This is the stem of a gas probe, set to depth by sliding it through a clamp. Heights are from its lower end.

1. Both ends are welded to 316L parts with spigots 13.75 mm across and 3 mm long. The lower part is 18 mm outside, the upper 17.5 mm.
2. The clamp has an 18.5 mm bore and a PEEK ring of 18.1 mm bore that grips and seals anywhere along the stem. At the deepest setting the ring's top reaches over the upper seam.
3. Travel is at least 230 mm. The clamp takes up 50 mm between stops that lie 3 mm below the stem and 6.5 mm above it.
4. Marks show every 10 mm of depth from 50 to 320 mm, counted from a point 31 mm below the lower end.
5. Gas outside is at 20 bar, up to 100 °C. Six fine wires run inside.
6. Worst load: 150 N sideways, 422 mm above the ring.

Needed: 3,000 a year.

Bending decides the section. Drawn 316L tube of 18 mm with a 2.5 mm wall has a modulus of 417 mm³, so 150 N × 422 mm gives 152 MPa, below the annealed yield of 170 MPa at room temperature. At 100 °C that yield falls to about 145 MPa, so tube that only just meets the grade falls short by 7 MPa. The tube is therefore ordered with a certified yield of at least 200 MPa at room temperature, which leaves about 170 MPa at 100 °C, 18 MPa above the worst load's stress; the lean is still to be tested at 100 °C. The gas outside adds only about 7 MPa. Drawn tube also brings the round, smooth outside that the ring needs; it is sawn, faced and polished.

A length of 301 mm gives 301 + 9.5 - 50, or about 260 mm of travel.

Both ends are bored to 13.8 mm, 3.5 mm deep, so the spigots centre the parts for welding. The top 3 mm is turned down to 17.5 mm, which keeps the seam clear of the ring at the deepest setting.

The 28 marks are round-bottomed hollows, 0.05 mm deep and about 0.9 mm wide, and fade out at their ends. The PEEK can close over them; a sharp engraved line would be a leak path.

The model, in build123d:

```python
"""Insertion tube."""

from build123d import *

PIN_Z = 16
TUBE_Z = 47
ADAPTER_Z = 348
TUBE_D, TUBE_WALL, TUBE_L = 18, 2.5, ADAPTER_Z - TUBE_Z  # drawn 316L, certified yield at least 200 MPa at room temperature
TICKS = [PIN_Z + depth - TUBE_Z for depth in range(50, 321, 10)]
TICK_R = 2
TICK_SWEEP = 13
TICK_DEEP = 0.05
TUBE_SEAT = 13.8
SPIGOT_L = 3
TUBE_SEAT_L = SPIGOT_L + 0.5
WAIST_D, WAIST_L = 17.5, 3  # the upper seam lies in a waist, clear of the ring
TUBE_END = [(WAIST_D, TUBE_L), (WAIST_D, TUBE_L - WAIST_L + 0.5), (TUBE_D, TUBE_L - WAIST_L)]


def turned(profile):
    """The solid of a closed (diameter, height) profile."""
    with BuildPart() as solid:
        with BuildSketch(Plane.XZ):
            with BuildLine():
                Polyline([(d / 2, z) for d, z in profile], close=True)
            make_face()
        revolve(axis=Axis.Z)
    return solid.part


with BuildPart() as tube:
    add(turned([(0, TUBE_L), *TUBE_END, (TUBE_D, 0), (0, 0)]), rotation=(0, 0, 180))
    Hole(TUBE_D / 2 - TUBE_WALL)
    with Locations((0, 0, 0), (0, 0, TUBE_L)):
        Cylinder(TUBE_SEAT / 2, 2 * TUBE_SEAT_L, mode=Mode.SUBTRACT)
    with Locations([(TUBE_D / 2 - TICK_DEEP + TICK_R - TICK_SWEEP, 0, z) for z in TICKS]):
        Torus(TICK_SWEEP, TICK_R, rotation=(0, 0, 180), mode=Mode.SUBTRACT)

result = tube.part
```
